One deck position separates magnetic beads in a 96-well plate. Its holder must locate the plate and carry 24 magnets. Origin: the middle of the holder's underside.

- **Plate:** 127.76 x 85.48 nominal; the opening must accept 128.4 x 86.1 and guide the plate in. The plate sits at height 7. Wells are at 9 pitch, 12 by 8, centred.
- **Magnets:** 6 diameter, 12 long, upright, tops at height 14. They stand at x = ±9, ±27, ±45 and y = ±9, ±27.
- **Supports:** two, at x = ±50, y = 0, each with a 10 mm spigot rising 1.8. An M4 countersunk screw goes down through each.
- **Room:** 150 x 105. Gripper fingers come down to height 13 beside the plate.

The head could press on the plate with 1,000 N. Surfaces get wet with buffer and ethanol. Quantity: 300 a year.

The holder must not divert the magnets' field, so it is aluminium 6061, milled from a block on two sides and anodised.

The block is 140 x 98 x 10. A pocket of 128.4 x 86.1, 3 deep, puts the seat at 7, and a 1.5 chamfer round its mouth guides the plate in. The rim ends at 10, 3 below the gripper fingers.

The 24 magnet holes are 6.1 in diameter and 5 deep. They leave 0.05 round each magnet for adhesive and 2 mm of metal below, and the magnets stand 7 above the seat. Each lies between four wells, so 24 serve all 96.

Underneath, two recesses of 10.1 diameter and 2 depth take the spigots. Countersunk 4.5 holes keep the screw heads below the plate.

With 1,000 N in the middle, bending peaks there: 500 x 50 = 25,000 N mm over about 570 mm³ is 44 MPa, which 6061 bears well.

The part in CadQuery (millimetres):

```python
"""Magnet nest."""

import cadquery as cq

PITCH = 9
NEST_L = 140
NEST_W = 98
NEST_T = 10
NEST_SEAT = 3
NEST_LEGS = 50
POCKET_L, POCKET_W, POCKET_R, LEAD_IN = 128.4, 86.1, 1.6, 1.5  # takes the largest ANSI/SLAS 1 footprint with its tightest corners
SPIGOT_D = 10
SPIGOT_H = 2
MAGNET_D = 6
MAGNET_SUNK = 5

floor = NEST_T - NEST_SEAT
seat = cq.Workplane("XY", origin=(0, 0, floor))
legs = [(-NEST_LEGS, 0), (NEST_LEGS, 0)]

pocket = seat.rect(POCKET_L, POCKET_W).extrude(NEST_SEAT).edges("|Z").fillet(POCKET_R)
spigots = cq.Workplane("XY").pushPoints(legs).circle((SPIGOT_D + 0.1) / 2).extrude(SPIGOT_H)

result = (
    cq.Workplane("XY")
    .rect(NEST_L, NEST_W)
    .extrude(NEST_T)
    .edges("|Z")
    .fillet(4)
    .cut(pocket)
    .faces(">Z")
    .wires(cq.selectors.LengthNthSelector(0))
    .edges()
    .chamfer(LEAD_IN)
    .copyWorkplane(seat)
    .rarray(2 * PITCH, 2 * PITCH, 6, 4)
    .hole(MAGNET_D + 0.1, MAGNET_SUNK)  # each stands between four wells
    .copyWorkplane(seat)
    .pushPoints(legs)
    .cskHole(4.5, 2 * 4.48, 90)
    .cut(spigots)
)
```
